- Function: the upright web of the spar in one half of a drone's tailplane. It joins upper and lower skin and keeps four ribs in place.
- Datum: x outwards from the aircraft's centre; heights from the tailplane's middle plane, which is symmetric.
- End ribs: the inner one's outer face is at x 46, the outer one's inner face at x 592.
- Ribs that cross: x 236 to 240 (4 mm) and x 420 to 423 (3 mm), each slotted from below up to the middle plane.
- Skins: 1 mm ABS, inner faces ±13.7 mm at the inner end and ±10.5 mm at the outer end.
- A 16 mm joining tube runs parallel, its centre 14 mm ahead of the web's middle.
- Load: about 100 N of lift on this half. The bonded skins take the bending.
- Dry interior, up to 40 °C outside. 120 a year.

With the skins taking the bending, shear is left for the web. I cut it from 3 mm birch plywood by laser, which gives the taper and the slots in one pass.

It is about 27 mm high at the inner end and 20.5 mm at the outer, leaving 0.2 mm for glue under each skin there. Its edges are straight but the skins bulge a little between the ends, so the gap grows to about 0.55 mm midway: filled epoxy must bond it. Its length, 545.8 mm, leaves 0.1 mm for glue at both end ribs.

The two middle ribs lap into it: slots 0.25 mm wider than each rib run from the top edge down to the middle plane and meet the ribs' own slots. Ribs and web then locate each other without a jig for every joint.

The slots make the weakest sections. At the outer one about 11 mm of height remains, so even the full 100 N gives 100 / (3 × 11) = 3 MPa of shear, which plywood carries. At 3 mm thick it also stays clear of the joining tube.

The part in CadQuery (millimetres):

```python
"""Tail web, drawn flat: x as in the brief, y its height from the middle plane, z through its thickness. In the aerofoil's sizes and functions y runs aft and z up."""

import math
import cadquery as cq

GLUE = 0.1
SLOT_PLAY = 0.25  # of a plywood rib in its slot


class Panel:
    def __init__(self, x, lead, trail, thick, camber):  # root and tip x, leading and trailing y, aerofoil
        self.x, self.lead, self.trail = x, lead, trail
        self.thick, self.camber = thick, camber


TAIL = Panel((42, 596), (2336, 2391), (2582, 2582), 0.12, 0)
SKIN = 1.0
TAIL_RIBS = [(42, 4), (236, 4), (420, 3), (592, 4)]
WEB = 3
TAIL_SPAR_Y = 2434


def chord_at(panel, x):
    """Leading and trailing y."""
    t = (x - panel.x[0]) / (panel.x[1] - panel.x[0])
    return [a + (b - a) * t for a, b in (panel.lead, panel.trail)]


def foil(panel, x, t):
    """A point of the four-digit NACA aerofoil at x, above the chord plane: t runs from -1 (trailing edge, below) by 0 (nose) to 1."""
    lead, trail = chord_at(panel, x)
    u, side = t * t, math.copysign(1, t)
    half = 5 * panel.thick * (0.2969 * abs(t) - 0.126 * u - 0.3516 * u**2 + 0.2843 * u**3 - 0.1036 * u**4)
    return cq.Vector(x, lead + (trail - lead) * u, (trail - lead) * (4 * panel.camber * u * (1 - u) + side * half) + side * SKIN * u)


def depth_at(panel, x, y, out=-SKIN - GLUE):
    """The lowest and highest z inside the skins."""
    lead, trail = chord_at(panel, x)
    t = math.sqrt((y - lead) / (trail - lead))
    return foil(panel, x, -t).z - out, foil(panel, x, t).z + out


def slots(places, width, height):
    """Slots of that width and height, with play for the ribs."""
    return cq.Workplane("XY").pushPoints(places).rect(width + SLOT_PLAY, height + SLOT_PLAY).extrude(WEB)


def spar_web(ribs, low, high, lap):
    """Stands between the first and the last of these ribs; the others lap into it from above."""
    root, tip = sum(ribs[0]) + GLUE, ribs[-1][0] - GLUE
    web = (
        cq.Workplane("XY")
        .polyline([(root, low(root)), (tip, low(tip)), (tip, high(tip)), (root, high(root))])
        .close()
        .extrude(WEB)
    )
    for x, thickness in ribs[1:-1]:
        web = web.cut(slots([(x + thickness / 2, lap + 20)], thickness, 40))
    return web


result = spar_web(TAIL_RIBS, lambda x: depth_at(TAIL, x, TAIL_SPAR_Y)[0] + GLUE, lambda x: depth_at(TAIL, x, TAIL_SPAR_Y)[1] - GLUE, 0)
```
